Rear wall of a crawler's electronics housing, where every cable plugs in. You choose the layout.

The housing's end is 178 × 152 mm with 4 mm corners. Its O-ring groove leaves 155 × 129 mm free inside. From the centre, its M4 threads are at (±82, ±69), (±18, ±71.5), (±84.5, ±50) and (±84.5, ±24).

Fittings, all with 10 mm of thread at 1.5 mm pitch and a face seal on the outside:
- one M20 for the tether, plug 36 mm across
- four M16, plugs 28 mm: head, lift and two drives, whose cables all go down
- one M16 rear camera, 24 mm
- six M12: two elbow plugs, two spare ports with caps up to 30 mm, two gas valves

The tether's earth core ends on an M4 screw inside. The plate passes this earth on to the housing, through the land between the O-ring groove and the housing's 152 × 126 mm opening. Gloved hands turn the plugs. Sewage outside, 10 m deep. 15 a year.

Twelve fittings seal on this plate, so both faces are milled flat, from 6061-T6. All ports are tapped in one set-up.

Thickness is 8 mm. That gives the ports five turns of thread. It also leaves room for the earth screw, whose 5.2 mm thread is blind from the inside: its drill point stops about 0.8 mm short of the outer face, so thinner plate would soon leak there.

For the layout, the tether sits on the centreline, 34 mm above the middle. Head and lift are at (±37, 50), the drives at (±64, -50) near their cables' way down, and the camera is at (0, -19). The elbow plugs are at (±65, 53), the valves at (±65, 16) and the spare ports at (±36, 6). The tightest gap between large plugs is 8 mm, from the tether's to its neighbours.

The port threads, the face round the earth screw and the 1.5 mm land that bears on the housing inside its O-ring stay bare metal, so the fittings and the housing are earthed too.

The model, in build123d:

```python
"""Connector plate."""

import math
from functools import cache
from build123d import *

PITCH = {3: 0.5, 4: 0.7, 5: 0.8, 6: 1, 8: 1.25, 10: 1.5}  # ISO metric coarse
CLEAR = {3: 3.4, 4: 4.5, 5: 5.5, 6: 6.6, 8: 9, 10: 10.5}  # ISO 273 clearance holes
TYRE_R = 85
AXLE_Z = TYRE_R
CASE_LUG_TOP = 63
BOX_W = 178
BOX_H = 152
REAR_T = 8
BOX_Z = AXLE_Z + CASE_LUG_TOP + BOX_H / 2
BOX_EDGE_R = 4
BOX_SCREWS = [(sx * x, sz * z) for sx in (-1, 1) for sz in (-1, 1) for x, z in ((82, 69), (18, 71.5), (84.5, 50), (84.5, 24))]
RED_PORTS = [(-37, 274), (37, 274), (-64, 174), (64, 174)]  # x, z: head, lift, left drive, right drive
TETHER_PORT, CAMERA_PORT = (0, 258), (0, 205)
ELBOW_PORTS, SPARE_PORTS, VALVE_PORTS = [(-65, 277), (65, 277)], [(-36, 230), (36, 230)], [(-65, 240), (65, 240)]
RED_M = 16
TETHER_M = 20
SMALL_M = 12
PANEL_EARTH_AT = (-10, 55)
UP = (0, 0, 1)
DOWN = (0, 0, -1)


def level(points, z):
    return [(x, y, z) for x, y in points]


def spots(points, way=UP):
    """A place at each point, with its z along way."""
    return [Location(Plane(origin=p, z_dir=way)) for p in points]


def half_section(points):
    """The face that a turned piece is revolved from: (radius, height) pairs."""
    return Face(Wire.make_polygon([(r, 0, z) for r, z in points]))


def cutter(points):
    return Solid.revolve(half_section(points), 360, Axis.Z)


def plain(d, depth, lead=0):
    """A hole with a flat end, or one that goes through; lead chamfers its mouth."""
    mouth = [(d / 2 + lead, 0), (d / 2, -lead)] if lead else [(d / 2, 0)]
    return cutter([(0, 0), *mouth, (d / 2, -depth), (0, -depth)])


def blind(d, depth, core, end):
    """A finished diameter in a drilled hole that runs on to end, with the drill's point."""
    return cutter([(0, 0), (d / 2, 0), (d / 2, -depth), (core / 2, -depth), (core / 2, -end), (0, -end - core / 2 * math.tan(math.radians(20)))])


def tapped(d, depth):
    return blind(d, depth, d - PITCH[d], depth + 2 * PITCH[d])


def holes(tool, points, way=UP):
    """Cuts the tool into the piece that is being built, at each point of a face that looks along way."""
    with Locations(*spots(points, way)):
        add(tool, mode=Mode.SUBTRACT)


def end_plate(thickness, features):
    with BuildPart() as plate:
        with BuildSketch():
            RectangleRounded(BOX_W, BOX_H, BOX_EDGE_R)
        extrude(amount=thickness)
        holes(plain(CLEAR[4], thickness), level(BOX_SCREWS, thickness))
        for tool, points in features:
            holes(tool, level(points, thickness))
    return plate.part


@cache
def make_connector_plate():
    """The origin is the middle of the inner face; y is up and z points out of the housing. The port lists give heights above the ground, and BOX_Z is the plate's middle.
    The ports' threads, the face round the earth's screw and the land inside the housing's O-ring stay bare."""
    ports = ((RED_M, RED_PORTS + [CAMERA_PORT]), (TETHER_M, [TETHER_PORT]), (SMALL_M, ELBOW_PORTS + SPARE_PORTS + VALVE_PORTS))
    with BuildPart() as plate:
        add(end_plate(REAR_T, [(plain(d, REAR_T), [(x, z - BOX_Z) for x, z in points]) for d, points in ports]))
        holes(tapped(4, 5.2), [(*PANEL_EARTH_AT, 0)], DOWN)
    return plate.part


result = make_connector_plate()
```
